The operator pushes and steers a lifting trolley by a closed loop that surrounds its control box. Two of these pieces, welded together, make the loop.

- The box is 280 wide, 150 high and 66 deep. Datum: the middle of its back.
- Four welded stubs of 22 mm tube rise from the box. They meet the loop's centre line at 120 to each side and 125 above and below the middle, 92 in front of the back.
- A hand must pass between loop and box all round: at least 25 mm.
- Push or pull of 400 N anywhere on the loop.
- Bare or gloved hands, indoors.
- 120 pieces a year.

A closed loop cannot come off a bending former, so it is split at the middle into two equal U shapes with two bends each. The same piece, turned round, makes the other side.

It is 25 x 2 mm mild steel tube, a comfortable grip that bends and welds easily. The legs are 250 apart on their centre lines, which is where the stubs meet them, and each half reaches 170 from the middle. That leaves about 27 mm between tube and box at the ends and about 43 above and below. The bends have a 40 mm radius and begin 130 from the middle, beyond the stubs' centres.

With 400 N on the middle of one side, each leg takes 200 N. At the stub this gives 10 N m of bending and at most 25 N m of twist, since the side takes part of it in bending. On 770 mm³ that is 13 MPa of bending and at most 16 MPa of shear. On the weld midway between two stubs, 240 apart, the same push gives at most 24 N m, or 31 MPa.

Each half has a vent, since the last weld closes the loop, and without one the hot air inside blows through it. It is a 4 mm hole through one wall of one leg, 60 from the middle and facing the other leg, where a push on the loop bends it least. Its edge is deburred, for bare hands.

The part in build123d (millimetres):

```python
"""Handlebar half. The origin is the middle of the loop, 92 in front of the middle of the box's back; x points to the side, y up the box, z away from its back."""

from build123d import *

BAR_D = 25
BAR_WALL = 2
BAR_W = 340
BAR_H = 250
BAR_R = 40
VENT_D = 4
VENT_X = 60  # midway between the weld and the stub
CUT = Mode.SUBTRACT

with BuildPart() as bar:
    with BuildLine() as path:
        FilletPolyline((0, -BAR_H / 2), (BAR_W / 2, -BAR_H / 2), (BAR_W / 2, BAR_H / 2), (0, BAR_H / 2), radius=BAR_R)
    with BuildSketch(Plane.YZ):
        with Locations((-BAR_H / 2, 0)):
            Circle(BAR_D / 2)
            Circle(BAR_D / 2 - BAR_WALL, mode=CUT)
    sweep(path=path.line)
    with Locations(Location((VENT_X, -BAR_H / 2, 0), (-90, 0, 0))):
        Cylinder(VENT_D / 2, BAR_D, align=(Align.CENTER, Align.CENTER, Align.MIN), mode=CUT)  # weld vent, from the leg's centre line through the wall that faces the other leg

result = bar.part
```
